Along one flank of a motor stage, three slot sensors on a board need a carrier that also brings out the wiring. From the flank's middle at the stage's underside, y outwards, the 200 mm long stage has M3 threads at x -50 and 40, z 6; the table slides past in line with the flank from z 29 up, and its flag, tip at z 20 and y 9.5, sweeps x -79 to 43. The board, 149 x 17 x 1.6, starts at x -88, with screw holes at x -63 and 29 on its centreline, and its sensors' slots begin 3 mm above it; a cover is screwed on outside at x -85, -15 and 55, z 6, and the end towards the motor (+x) takes a round socket of 11 mm, 11 deep behind its flange, and a 6 mm cable gland. A plate lies below z 0; twenty a year, indoors.

I mill a 6061-T6 bar, 200 x 19 x 30, and set it 1 mm above the plate. The trough is cut right across from above; the stage's flank and the cover close its sides, so it needs no thin walls.

Two seats, 3 mm above the trough's floor, carry the board at z 14. The sensors' slots then begin at 18.6, and the flag's tip passes 1.4 mm above that. The floor is 10 thick, which gives room for the sunk M3 screws into the stage and for the cover's threads.

At the motor's end the floor drops to 5 mm over a bay 34 long, where the wires turn between gland and socket. The end panel there is 4 thick, with holes of 11.1 and 6.1.

The end walls rise to z 31, 2 mm past the table's underside. Above z 28 they are therefore cut back by 1 mm, so the table runs clear.

The model, in CadQuery:

```python
"""Sensor housing. Its z 0 is its own underside, 1 mm above the stage's underside."""

import math
import cadquery as cq

PITCH = {3: 0.5, 4: 0.7, 5: 0.8}
CORE = {3: 2.5, 4: 3.3, 5: 4.2}
CLEARANCE = {3: 3.4, 4: 4.5, 5: 5.5}
COUNTERBORE = {3: 6, 4: 8, 5: 9.5}
RUN_OUT = 2  # pitches of drilled hole under a blind thread
POINT_ANGLE = 118
STAGE_L = 200
STAGE_H = 28
SHEET_TAP_DEEP = 6  # for the screws of cover and board
SENSOR_HOUSING_W, SENSOR_HOUSING_H, SENSOR_HOUSING_LIFT = 19, 30, 1
END_WALL, PANEL_T, TROUGH_FLOOR, BAY_X, BAY_FLOOR = 8, 4, 10, 62, 5
RELIEF_DEEP, RELIEF_Z = 1, STAGE_H - SENSOR_HOUSING_LIFT  # above the stage base, the end walls stand back from the moving table
SIDE_HOLE_Z = 5
SIDE_SUNK = 5
# points on the far side are (z, x)
SENSOR_HOUSING_HOLES = [(SIDE_HOLE_Z, x) for x in (-50, 40)]
COVER_TAPS = [(SIDE_HOLE_Z, x) for x in (-85, -15, 55)]
SENSOR_Y = SENSOR_HOUSING_W / 2
BOARD_SEAT, BOARD_SEAT_L = 13, 8
BOARD_TAPS = [(x, SENSOR_Y) for x in (-63, 29)]
CONNECTOR_Z = 22.5
CONNECTOR_HOLE = 11.1
GLAND_Z = 10
GLAND_HOLE = 6.1


def point_length(d):
    return d / 2 / math.tan(math.radians(POINT_ANGLE / 2))


def tapped(face, points, size, deep):
    """Tapped blind holes, as solids to cut, sunk from the face at the points."""
    core = CORE[size]
    drill_deep = deep + RUN_OUT * PITCH[size]
    tap = (
        cq.Workplane("XZ")
        .polyline([
            (0, 0),
            (size / 2, 0),
            (size / 2, -deep),
            (core / 2, -deep),
            (core / 2, -drill_deep),
            (0, -drill_deep - point_length(core)),
        ])
        .close()
        .revolve(360, (0, 0, 0), (0, 1, 0))
        .val()
    )
    return face.pushPoints(points).eachpoint(lambda place: tap.moved(place), useLocalCoordinates=True)


half, width = STAGE_L / 2, SENSOR_HOUSING_W
top = cq.Workplane("XY", origin=(0, 0, BOARD_SEAT))
far_side = cq.Workplane("ZX", origin=(0, width, 0))
panel = cq.Workplane("YZ", origin=(half, 0, 0))

housing = (
    cq.Workplane("XZ")
    .polyline([
        (-half, 0),
        (half, 0),
        (half, SENSOR_HOUSING_H),
        (half - PANEL_T, SENSOR_HOUSING_H),
        (half - PANEL_T, BAY_FLOOR),
        (BAY_X, BAY_FLOOR),
        (BAY_X, TROUGH_FLOOR),
        (END_WALL - half, TROUGH_FLOOR),
        (END_WALL - half, SENSOR_HOUSING_H),
        (-half, SENSOR_HOUSING_H),
    ])
    .close()
    .extrude(-width)
)
relief = cq.Workplane("XY", origin=(-half, 0, RELIEF_Z)).box(
    STAGE_L, RELIEF_DEEP, SENSOR_HOUSING_H - RELIEF_Z, centered=False
)
seats = top.pushPoints(BOARD_TAPS).rect(BOARD_SEAT_L, width).extrude(TROUGH_FLOOR - BOARD_SEAT)

housing = (
    housing.cut(relief)
    .union(seats)
    .cut(tapped(top, BOARD_TAPS, 3, SHEET_TAP_DEEP))
    .cut(tapped(far_side, COVER_TAPS, 3, SHEET_TAP_DEEP))
    .copyWorkplane(far_side)
    .pushPoints(SENSOR_HOUSING_HOLES)
    .cboreHole(CLEARANCE[3], COUNTERBORE[3], SIDE_SUNK)
    .copyWorkplane(panel)
    .pushPoints([(SENSOR_Y, CONNECTOR_Z)])
    .hole(CONNECTOR_HOLE, PANEL_T)
    .copyWorkplane(panel)
    .pushPoints([(SENSOR_Y, GLAND_Z)])
    .hole(GLAND_HOLE, PANEL_T)
)

result = housing
```
